- Joins a servo motor to a belt case and lets it slide to tension the belt.
- Datum: motor's face and shaft axis.
- Motor: 60 mm square flange 6.5 thick, pilot 50 across and 3 high, clearance holes for M5 x 16 screws on a 70 circle.
- The motor's pulley, 33 across its flanges, is already on the shaft and must pass through.
- Belt case: floor 3.5 thick with a guide slot 40.2 wide and, around it, four slots for M4 screws on 34 x 45. Travel is 4 mm.
- Loads: 3.8 N m motor torque, 265 N belt pull, 1.4 kg of overhanging motor.
- 3,000 a year.

The faces toward motor and case have to be parallel, or the shaft tilts and the belt runs to one side. A plate milled from 6061-T6 bar in two set-ups gives that, and anodising protects the face that slides.

It keeps the motor's 60 mm square. The thickness of 10 follows from the screws: an M5 x 16 through a 6.5 flange reaches 9.5 mm in, so it has full thread and doesn't come out on the case's side.

On the motor's side a 50 mm recess, 3.5 deep, takes the 3 mm pilot without bottoming. On the other a 40 mm spigot, 2.5 high, slides in the slot with 0.2 mm of play and stays below the inside of the 3.5 floor. The 35 mm bore lets the pulley's flanges through with 1 mm each side. Four M4 threads take the locking screws.

The model, in CadQuery:

```python
"""Motor adapter. z = 0 is the motor's face."""

import math
import cadquery as cq

LEAD_IN = 0.5
MOTOR_SQ = 60
MOTOR_CORNER = 2.5
PILOT_D = 50
MOTOR_PCD = 70
MOTOR_HOLES = [(i * MOTOR_PCD / 2 / math.sqrt(2), j * MOTOR_PCD / 2 / math.sqrt(2)) for i in (-1, 1) for j in (-1, 1)]
ADAPTER_T, ADAPTER_BORE, ADAPTER_SPIGOT_D, ADAPTER_SPIGOT_L, PILOT_DEPTH = 10, 35, 40, 2.5, 3.5
ADAPTER_HOLES = [(i * 17, j * 22.5) for i in (-1, 1) for j in (-1, 1)]


def motor_square(height):
    return (
        cq.Workplane("XY")
        .box(MOTOR_SQ, MOTOR_SQ, height, centered=(True, True, False))
        .edges("|Z")
        .chamfer(MOTOR_CORNER)
    )


def seat_bore(part, d, depth):
    """A flat-bottomed bore up from the bottom face, with its lead-in."""
    return (
        part.faces("<Z")
        .workplane(origin=(0, 0, 0))
        .hole(d, depth)
        .faces("<Z")
        .edges("%CIRCLE")
        .chamfer(LEAD_IN)
    )


part = (
    motor_square(ADAPTER_T)
    .faces(">Z")
    .workplane(origin=(0, 0, 0))
    .circle(ADAPTER_SPIGOT_D / 2)
    .extrude(ADAPTER_SPIGOT_L)
    .faces(">Z")
    .edges()
    .chamfer(LEAD_IN)
    .faces(">Z")
    .workplane(origin=(0, 0, 0))
    .hole(ADAPTER_BORE)
)
part = seat_bore(part, PILOT_D, PILOT_DEPTH)

result = (
    part.faces("<Z")
    .workplane(origin=(0, 0, 0))
    .pushPoints(MOTOR_HOLES)
    .hole(5)
    .faces("<Z")
    .workplane(origin=(0, 0, 0))
    .pushPoints(ADAPTER_HOLES)
    .hole(4)
)
```
